Sixty times a year a drone needs a tank for 4.3 kg of petrol, about 5.8 litres, held between two upright 6 mm frames without screws. Let the datum be the front frame's rear face, at the centre of its window: the rear frame's front face is 211 mm aft, both windows are 111 mm wide and 81 mm high with 20.5 mm corners, and a foam pad on each inner face is squeezed to 4 mm. There is room for 110 mm to each side, but only 99.5 mm at the switch in each flank, 47 mm aft and 10 mm below the datum; for 100 mm down, 90 mm up, less at the corners, and 6 mm beyond the outer face of each frame. A bought bung with its rubber grommet, which carries all hoses and a pickup cut to suit, needs a 24 mm hole in a 3 mm wall, on top, 39 mm aft on the centreline. At 3.8 g the fuel weighs 160 N.

The tank must be closed, fuel-proof and free of seams that could leak. Rotational moulding in HDPE makes such a hollow body in one piece, and its mould is cheap enough for 60 a year; a blow mould would not be.

The body is 203 mm long, 190 mm wide and 176 mm high, which leaves the 4 mm for a squeezed pad at each end. With 3 mm walls it holds about 6.0 litres, so a little air remains above the fuel.

A boss of 107 x 77 mm on each end passes through pad and frame and stands 3 mm beyond. The two bosses carry the tank: 80 N each over a flat of 67 x 3 mm is only 0.4 MPa. The upper long edges have a 40 mm radius, the lower ones 50 mm, end edges 12 mm and the bosses' ends 6 mm, so that powder coats the corners evenly. The 24 mm filler hole is drilled after moulding.

Soaked with petrol, HDPE grows by about 2%, and the tank has room for it. Bosses of 110 x 80 mm, standing 4 mm beyond the frames, would swell to 112 x 82 mm in windows of 111 x 81 mm and reach 6.3 mm, where there is 6 mm; a body 196 mm wide would press 0.5 mm into the switches. These bosses swell to 109 x 79 mm and reach 5.3 mm, and the sides stay 2.6 mm clear of the switches. The length is taken up by the pads, which shrink to 2 mm. While the tank is new, its bosses have 2 mm of play all round, and the squeezed pads steady it. What the body lacks in width it has in depth, below the datum. The lower long edges need their 50 mm, because with 40 mm the swollen tank would press on the drone's shell there.

The corner where each boss meets the body has a 3 mm radius outside, and 6 mm inside to keep the wall even. Powder coats a sharp corner thinly there, and the wall that carries the tank could crack and leak. The radius lies within the pad's 4 mm; when swelling leaves the pad 2 mm, it is only 0.2 mm proud at the frame's edge.

The model, in build123d:

```python
"""Fuel tank, in the aircraft's coordinates: x runs forward, y to the left, z up. The brief's datum lies at (57, 0, 328)."""

from build123d import *

PLY = 6
FRAME_X = (529, 57, -160)
TANK_X, TANK_HALF, TANK_Z, TANK_R, TANK_WALL, TANK_BOSS = (-150, 53), 95, (237, 413), (50, 40), 3, (107, 77)  # 6 litres; radii of the lower and upper long edges; all with room to swell by 2 %
ROOT_R = 3  # outside, where the bosses meet the body
FILLER_X = 18
FILLER_D = 24
CUT = Mode.SUBTRACT
FAR = 3000


def studs(places, d, z, mode=Mode.ADD):
    """A pattern of bosses or holes, each from z[0] to z[1] along the z of its place."""
    one = Solid.make_cylinder(d / 2, abs(z[1] - z[0]), Plane((0, 0, min(z))))
    add([(p if isinstance(p, Location) else Pos(*p)) * one for p in places], mode=mode)


def outline(points, r=0):
    """A closed sketch through points, its corners rounded by r."""
    face = Face(Wire.make_polygon([Vector(*p) for p in points]))
    return face.fillet_2d(r, face.vertices()) if r else face


def oblong(x, y, r=0):
    return outline([(x[0], y[0]), (x[1], y[0]), (x[1], y[1]), (x[0], y[1])], r)


def prism(sketch, axis, span, mode=Mode.ADD):
    """Extrudes a sketch in (y, z), (x, z) or (x, y) along the third axis."""
    a, b = sorted(span or (-FAR, FAR))
    plane, way = {"x": (Plane.YZ.offset(a), (1, 0, 0)), "y": (Plane.XZ.offset(-a), (0, 1, 0)), "z": (Plane.XY.offset(a), (0, 0, 1))}[axis]
    extrude(plane.location * sketch, b - a, dir=way, mode=mode)


def both(half, centre=0):
    return centre - half, centre + half


TANK_MID = 328  # the middle of the frames' windows; the body reaches further down than up


def tank_boss(grow):
    return oblong(both(TANK_BOSS[0] / 2 + grow), both(TANK_BOSS[1] / 2 + grow, TANK_MID), 20 + grow)


def tank_section(wall):
    """The body's section; its lower corners are rounder, to clear the drone's shell."""
    low, high = TANK_R
    face = oblong(both(TANK_HALF - wall), (TANK_Z[0] + wall, TANK_Z[1] - wall))
    face = face.fillet_2d(low - wall, [v for v in face.vertices() if v.Y < TANK_MID])
    return face.fillet_2d(high - wall, [v for v in face.vertices() if v.Y > TANK_MID])


def tank_form(wall):
    with BuildPart() as boss:
        prism(tank_boss(-wall), "x", (FRAME_X[2] - 3 + wall, FRAME_X[1] + PLY + 3 - wall))
        fillet(boss.edges().filter_by(Axis.X, reverse=True), 6 - wall)
    with BuildPart() as form:
        prism(tank_section(wall), "x", (TANK_X[0] + wall, TANK_X[1] - wall))
        fillet(form.edges().filter_by(Axis.X, reverse=True), 12 - wall)
        add(boss.part)
        fillet([e for face in form.faces().filter_by(Plane.YZ) for wire in face.inner_wires() for e in wire.edges()], ROOT_R + wall)
    return form.part


with BuildPart() as tank:
    add(tank_form(0))
    add(tank_form(TANK_WALL), mode=CUT)
    studs([(FILLER_X, 0)], FILLER_D, both(10, TANK_Z[1]), CUT)

result = tank.part
```
